48 million of these are needed a year: a disposable filter tip that carries liquid on a pipette and hangs in a rack until it is picked up.

- Pipette cone: 4.75 mm at its end, widening 0.07 mm per mm, enters 7 mm. It must seal with about 13 N of push; an ejector sleeve pushes the tip off by its rim.
- Filter plug: 4.6 mm at the top, 4.54 mm at the bottom, 3.5 mm long, held by press alone, clear of the cone.
- Rack hole: 5.8 mm with a 90° countersink to 7.2 mm, pitch 9 mm. The mounting push goes into the countersink, never the point.
- From the rack's top face, the lid is 14.6 mm above and the floor 49.7 mm below; stay 1 mm and 2 mm clear.
- At least 200 µL below the plug, with marks to read the dose by eye; reach 40 mm into a tube.
- Touches samples; irradiated before use.

The seal decides the collar. A socket 5.2 mm at the rim on the cone's taper gives 0.04 mm of press. Only a band 4.5 mm down touches; the rest is eased by 0.06 mm, which keeps the push low. I estimate 13 N, to be tested.

The wall at the band is about 0.57 mm. A full ring wide enough to sit in the countersink would have to run up to the rim to leave a straight-pull mould, making this wall 0.86 mm and much stiffer. So six splines carry the tip, 6.6 mm over their sloped ends.

The plug presses into a drafted seat down to a 0.3 mm ledge, 2.3 mm short of the cone. Below it, barrel and cone hold 236 µL and reach 45.7 mm under the shoulder, to a 0.5 mm orifice. Steps of 0.07 mm in the outside mark 10, 50 and 100 µL.

Medical polypropylene is injection moulded at this volume. The bore narrows all the way down, so one core draws out through the mouth.

The model, in CadQuery:

```python
"""Tip, point down. z = 0 is at the shoulder, 0.3 mm below the rack's top face when the tip hangs in its hole."""

import cadquery as cq
from math import pi, radians, tan

RIB_DRAFT = 0.5
TIP_L, TIP_HEAD = 58.5, 12.8                      # head: from the shoulder to the rim
MOUTH_D, MOUTH_TAPER, MOUTH_L, FLARE = 5.2, 0.07, 10, 0.5   # tip 200: takes the cone of 2 to 200 microlitre pipettes
SEAL_DEPTH, SEAL_LEAD, RELIEF = 4.5, 0.3, 0.06    # one band seals, the rest is eased off the cone
RIM_D, RIM_H, COLLAR_D, BARREL_D = 7.3, 2.2, 6.1, 5.6
SPLINES, SPLINE_ARC, SHOULDER_D = 6, 12, 6.6      # the thin collar stands on their ends
BARREL_L, ORIFICE, POINT_WALL = 6, 0.5, 0.3
MARKS, MARK_STEP = (10, 50, 100), 0.07            # graduations in microlitres
FILTER_LEDGE = 0.3


def lean(height, degrees):
    return height * tan(radians(degrees))


def socket(depth, eased=0):
    """(radius, z) on the standard taper, at a depth under the rim."""
    return (MOUTH_D - MOUTH_TAPER * depth + eased) / 2, TIP_HEAD - depth


def tip_bore():
    """(radius, z) of the bore, which narrows all the way: flare, sealing band, filter seat, ledge, barrel and cone."""
    run_out = RELIEF / (MOUTH_TAPER - 2 * lean(1, RIB_DRAFT))
    seat = socket(MOUTH_L)[0] - lean(TIP_HEAD - MOUTH_L, RIB_DRAFT)
    return [(MOUTH_D / 2 + FLARE, TIP_HEAD), socket(FLARE, RELIEF), socket(SEAL_DEPTH - SEAL_LEAD, RELIEF),
            socket(SEAL_DEPTH), socket(SEAL_DEPTH + run_out, RELIEF), socket(MOUTH_L - run_out, RELIEF),
            socket(MOUTH_L), (seat, 0), (seat - FILTER_LEDGE, 0),
            (seat - FILTER_LEDGE - lean(BARREL_L, RIB_DRAFT), -BARREL_L), (ORIFICE / 2, TIP_HEAD - TIP_L)]


(r1, z1), (r0, z0) = tip_bore()[-2:]
slope = (r1 - r0) / (z1 - z0)
outside = [(r0 + POINT_WALL, z0)]
for n, volume in enumerate(MARKS):            # the wall steps out at each graduation
    r = (r0 ** 3 + 3 * volume * slope / pi) ** (1 / 3)
    outside += [(r + POINT_WALL + step * MARK_STEP, z0 + (r - r0) / slope) for step in (n, n + 1)]
band = TIP_HEAD - RIM_H
outside += [(BARREL_D / 2, 0), (COLLAR_D / 2, band - 2 * FLARE),
            (RIM_D / 2 - lean(RIM_H, RIB_DRAFT), band), (RIM_D / 2, TIP_HEAD)]
tip = cq.Workplane("XZ").polyline(outside + tip_bore()).close().revolve(360, (0, 0, 0), (0, 1, 0))

# Splines, whose ends slope as the rack's countersinks do
root = (BARREL_D - POINT_WALL) / 2
spline = (
    cq.Workplane("XZ")
    .polyline([(root, root - SHOULDER_D / 2), (SHOULDER_D / 2, 0),
               (SHOULDER_D / 2 + lean(band, RIB_DRAFT), band), (root, band)])
    .close()
    .revolve(SPLINE_ARC, (0, 0, 0), (0, 1, 0))
)
for i in range(SPLINES):
    tip = tip.union(spline.rotate((0, 0, 0), (0, 0, 1), i * 360 / SPLINES))

result = tip
```
